Close the top of the cart's mast. The mast is an upright steel hollow section, 100 × 140 mm outside with an 8 mm wall and 16 mm outside corner radii. It stands in the rain, and water inside would rust it where nobody can paint. The boom's pivot axis crosses the mast 45 mm below its top end, parallel to the 100 mm side and midway along the 140 mm side. The boom's underside sweeps round that axis, so keep everything within 90 mm of it. The closure carries no working load beyond a knock or a hand leaning on it. It is never opened again, and is painted together with the mast. We need 200 a year.

This only has to keep water out for good, so I weld on a flat plate of S355, the same steel as the mast, laser-cut and painted with it. A plastic plug would be cheaper to fit but could be knocked out.

The plate is 92 × 132 mm, 4 mm smaller than the mast on every side. It rests on half of the 8 mm wall and leaves a 4 mm ledge for a fillet weld all round, with nothing standing proud of the mast's sides. Its 12 mm corners keep that ledge even round the mast's 16 mm corners.

At 6 mm thick, its edge is deep enough for the fillet. Its furthest edge lies √(66² + 51²) = 83 mm from the pivot axis, inside the 90 mm allowed.

The part in CadQuery (millimetres):

```python
"""Mast cap."""

import cadquery as cq

MAST = (100, 140, 8)
PANEL_T = 6

result = (
    cq.Workplane("XY")
    .rect(MAST[0] - MAST[2], MAST[1] - MAST[2])
    .extrude(PANEL_T)
    .edges("|Z")
    .fillet(1.5 * MAST[2])
)
```
